A drone's camera cradle tilts inside a fork, and the fork itself rolls. Design the fork. Datum: the crossing of both axes; x is the tilt axis, y the roll axis, rearward.

- Left: a 30 mm servo wheel ends at x = -83.6, with four tapped M3 holes on radius 7 at 45° and a 5.7 mm screw head in the middle.
- Right: room from x = 72.5 to 75.5. A bearing housing seats on the outside, with an 11 mm pilot and two M2 screws at y = ±7.8.
- Rear: a shaft flange, with a 6 mm pilot and M3 screws at x = ±7.5.
- A pushrod's ball bolts on with M2 at x = 22, seated on the plane y = 79.4.
- Stop posts, 6 mm thick, stand at x = ±10, z = 21.6 and must act at 32° of roll.
- The camera sweeps 51 mm behind the tilt axis.
- Torques reach 0.85 N m in tilt and 1.15 N m in roll.
- 20 a year.

Three faces at right angles, each with a few holes, make a U. One strip of 5052-H32, laser-cut and bent twice, gives it without joints. At 2.5 mm the sheet fits the 3 mm space on the right and leaves 0.5 mm to the turning cradle.

The web's front face lies at y = 79.4, so the pushrod's ball bolts straight onto it, and the camera's sweep clears it by 28 mm.

The strip is 20 mm high. Its upper edge, 10 mm above the axis, then meets the posts at 32°: 21.6 cos 32° - 10 sin 32° = 13 mm, which is 10 plus the post's radius of 3. No separate stop lug is needed.

A slot of 50 x 10 mm lightens each arm. What remains has 146 mm³, so the full tilt torque gives 850/146 = 6 MPa. The web is loaded harder, for the same torque twists it: it has 0.307 x 20 x 2.5² = 38.4 mm³ against twisting, which gives 850/38.4 = 22 MPa. The full roll torque puts 1150/159 = 7.2 N on each arm's end, 81 mm ahead of the web, and adds 580 N mm of twist: together 1430/38.4 = 37 MPa. 5052-H32 yields in shear at about 110 MPa, so the strip holds. The left arm has a 6.2 mm hole for the wheel's screw head. The front corners are rounded to 8 mm.

The part in FreeCAD (millimetres):

```python
"""Yoke. The roll axis is y and the tilt axis x."""

from math import cos, radians, sin
import FreeCAD as App
import Part
from FreeCAD import Vector

M3_CLOSE = 3.2
M2 = 2
SERVO_UP = 10
EAR_T = 2.5
COLLAR_H = 1.6
SPLINE_H = 3.8
SERVO_TOP = SERVO_UP + COLLAR_H + SPLINE_H + 1.2
WHEEL_HOLE_R = 7
AXIS_Y = -182
HANGER_Y = -86
YOKE_Y = HANGER_Y - SERVO_TOP - AXIS_Y
YOKE_T, YOKE_H, YOKE_BEND, CRANK_R = 2.5, 20, 2.5, 22
SHAFT_SCREW_R = 7.5
SHAFT_PILOT_D = 6
CRADLE_W = 142
CRADLE_T = 1.5
TILT_SERVO_X = -CRADLE_W / 2 + CRADLE_T + EAR_T
YOKE_LEFT, YOKE_RIGHT = TILT_SERVO_X - SERVO_TOP, CRADLE_W / 2 + 2
PIVOT_PILOT_D = 11
PIVOT_SCREW_R = 7.8


def polar(r, angle):
    return r * cos(radians(angle)), r * sin(radians(angle))


SHAFT_SCREWS = [(SHAFT_SCREW_R, 0), (-SHAFT_SCREW_R, 0)]


def line(a, b):
    return Part.LineSegment(Vector(*a), Vector(*b)).toShape()


def arc(a, b, c):
    return Part.Arc(Vector(*a), Vector(*b), Vector(*c)).toShape()


def channel(left, right, floor, height, thick, bend):
    """The section of a U bent from sheet: inside faces at left, right and floor, legs reaching to height."""
    way = 1 if height > floor else -1
    # the inner and outer bends share their centres
    x1, x2, y = left + bend, right - bend, floor + way * bend
    outer = bend + thick
    k, m = outer * sin(radians(45)), bend * sin(radians(45))
    return Part.Face(Part.Wire([
        line((left - thick, height), (left - thick, y)),
        arc((left - thick, y), (x1 - k, y - way * k), (x1, floor - way * thick)),
        line((x1, floor - way * thick), (x2, floor - way * thick)),
        arc((x2, floor - way * thick), (x2 + k, y - way * k), (right + thick, y)),
        line((right + thick, y), (right + thick, height)),
        line((right + thick, height), (right, height)),
        line((right, height), (right, y)),
        arc((right, y), (x2 + m, y - way * m), (x2, floor)),
        line((x2, floor), (x1, floor)),
        arc((x1, floor), (x1 - m, y - way * m), (left, y)),
        line((left, y), (left, height)),
        line((left, height), (left - thick, height)),
    ]))


def slot(x, y, length, width):
    """The section of a slot along y, in the plane at x."""
    r = width / 2
    a, b = y - length / 2 + r, y + length / 2 - r
    return Part.Face(Part.Wire([
        line((x, a, -r), (x, b, -r)),
        arc((x, b, -r), (x, b + r, 0), (x, b, r)),
        line((x, b, r), (x, a, r)),
        arc((x, a, r), (x, a - r, 0), (x, a, -r)),
    ]))


WHEEL_HOLES = [polar(WHEEL_HOLE_R, a) for a in (45, 135, 225, 315)]
PIVOT_SCREWS = [(PIVOT_SCREW_R, 0), (-PIVOT_SCREW_R, 0)]
YOKE_TIP, YOKE_TIP_R, YOKE_KEYHOLE = 12, 8, 6.2
YOKE_SLOT_Y, YOKE_SLOT = 44, (50, 10)  # lightens each arm

section = channel(YOKE_LEFT, YOKE_RIGHT, YOKE_Y, -YOKE_TIP, YOKE_T, YOKE_BEND)
yoke = section.translated(Vector(0, 0, -YOKE_H / 2)).extrude(Vector(0, 0, YOKE_H))
tips = [e for e in yoke.Edges
        if abs(e.CenterOfMass.y + YOKE_TIP) < 0.01 and abs(e.CenterOfMass.z) > YOKE_H / 2 - 0.01]
yoke = yoke.makeFillet(YOKE_TIP_R, tips)

holes = []
for x, way, middle, spots, d in ((YOKE_LEFT, -1, YOKE_KEYHOLE, WHEEL_HOLES, M3_CLOSE), (YOKE_RIGHT, 1, PIVOT_PILOT_D + 0.1, PIVOT_SCREWS, M2)):
    out = Vector(way, 0, 0)
    holes.append(Part.makeCylinder(middle / 2, YOKE_T, Vector(x, 0, 0), out))
    holes.append(slot(x, YOKE_SLOT_Y, *YOKE_SLOT).extrude(out * YOKE_T))
    for y, z in spots:
        holes.append(Part.makeCylinder(d / 2, YOKE_T, Vector(x, y, z), out))

up = Vector(0, 1, 0)
holes.append(Part.makeCylinder(SHAFT_PILOT_D / 2 + 0.05, YOKE_T, Vector(0, YOKE_Y, 0), up))
for x, z in SHAFT_SCREWS:
    holes.append(Part.makeCylinder(M3_CLOSE / 2, YOKE_T, Vector(x, YOKE_Y, z), up))
holes.append(Part.makeCylinder(M2 / 2 + 0.05, YOKE_T, Vector(CRANK_R, YOKE_Y, 0), up))

result = yoke.cut(holes).removeSplitter()
Part.show(result)
```
